Needed: 600 a year of the short tube that joins a folding arm's hinge to the frame of a spraying drone.

Measured from the hinge's flange, inward along the tube:
- A bonded spigot fills the first 45 mm. It has a 28 mm bore and will be made to suit yours. An M4 screw enters it radially at 30 mm, level, on the hinge pin's side.
- A clamp for a 40 mm tube grips from 118 to 154 mm.
- Leads of 9, 4, 2.5 and 2.5 mm come in at the inner end. An 8 mm spray hose joins them through the wall between spigot and clamp, level, from the side away from the pin, in a grommet for a 16 mm hole.

The rotor lifts with 235 N, 737 mm outward of the flange. Take the clamp as the only support and keep a factor of two on yield. Chemicals and washing every day.

Bending is worst at the clamp's outer face: 235 N x (737 + 118) mm = 201 N m. The clamp sets the outside at 40 mm, so the wall is the choice. With 1.5 mm the section modulus is 1,683 mm³ and the stress 119 MPa, 2.3 times below the yield of 6061-T6. A 1 mm wall would reach 172 MPa and miss the factor of two.

Drawn tube sawn to 160 mm needs no other forming. It ends 6 mm past the clamp, so the grip is full length. The leads slide over the bore's edge at the inner end each time the arm folds, and a sharp edge can wear through their insulation. So this edge has a 0.5 mm chamfer, which is freed of burrs before the tube is anodised.

The 16 mm hose hole is centred 58 mm from the flange. That leaves 5 mm to the spigot's end and keeps the hole well away from the clamp. It lies in the side wall, at mid-height, where upward thrust stresses the tube least; in the top or bottom it would cut the most loaded metal. The 4.5 mm screw hole is in a side wall too. Both are drilled in a jig, and the tube is anodised.

CAD program (build123d, mm):

```python
"""Rear stub. It meets the hinge's flange at x = -12 and runs inward to x = -172; x = 0 is the hinge's fold face, and +y the pin's side."""

from build123d import *

BASE = (Align.CENTER, Align.CENTER, Align.MIN)
CUT = Mode.SUBTRACT
CLEAR = {3: 3.4, 4: 4.5, 5: 5.5, 6: 6.6, 8: 8.5}
FRONT_REACH, REAR_REACH = 578, 725  # fold face to rotor shaft
TUBE_D, TUBE_WALL = 40, 1.5
FRONT_STUB, REAR_STUB = 50, 160
LEAF_T = 12
SPIGOT_SCREW = 30
STUB_MOUTH = 0.5  # the leads slide over this chamfer as the arm folds
CATCH_THREAD = 5
HOSE_HOLE_D, FRONT_HOSE_AT, REAR_HOSE_AT = 16, 95, -70
MAST_AT, MAST_HOLE_AT, MAST_HOLE_D = 185, 10, 6
TUBE_END = -58
TWIST_SCREW = -69
PIN_SIDE, LOCK_SIDE, UNDERSIDE, TOPSIDE = (0, 1, 0), (0, -1, 0), (0, 0, -1), (0, 0, 1)


def tube(start, end, holes):
    """A tube along x, with holes (x, diameter, walls); a wall is named by the way that it faces."""
    with BuildPart() as part:
        with BuildSketch(Plane.YZ.offset(start)):
            Circle(TUBE_D / 2)
            Circle(TUBE_D / 2 - TUBE_WALL, mode=CUT)
        extrude(amount=end - start)
        for x, d, walls in holes:
            for wall in walls:
                with Locations(Plane((x, 0, 0), z_dir=wall)):
                    Cylinder(d / 2, TUBE_D, align=BASE, mode=CUT)
    return part.part


def arm_holes(reach):
    """Screw holes of the folding arms' own tubes; the rear stub has none of these."""
    return [(LEAF_T + SPIGOT_SCREW, CLEAR[CATCH_THREAD], [PIN_SIDE]), (reach + TWIST_SCREW, CLEAR[4], [UNDERSIDE, TOPSIDE])]


TUBES = {"Front arm": (LEAF_T, FRONT_REACH + TUBE_END, [*arm_holes(FRONT_REACH), (FRONT_HOSE_AT, HOSE_HOLE_D, [PIN_SIDE])]),
         "Rear arm": (LEAF_T, REAR_REACH + TUBE_END, [*arm_holes(REAR_REACH), (MAST_AT + MAST_HOLE_AT, MAST_HOLE_D, [PIN_SIDE, LOCK_SIDE])]),
         "Front stub": (-LEAF_T - FRONT_STUB, -LEAF_T, []),
         "Rear stub": (-LEAF_T - REAR_STUB, -LEAF_T, [(-LEAF_T - SPIGOT_SCREW, CLEAR[4], [PIN_SIDE]), (REAR_HOSE_AT, HOSE_HOLE_D, [LOCK_SIDE])])}

def make_rear_stub():
    with BuildPart() as part:
        add(tube(*TUBES["Rear stub"]))
        inner_end = part.faces().sort_by(Axis.X)[0]
        chamfer(inner_end.edges().sort_by(SortBy.LENGTH)[0], STUB_MOUTH)  # the shorter edge is the bore's
    return part.part


result = make_rear_stub()
```
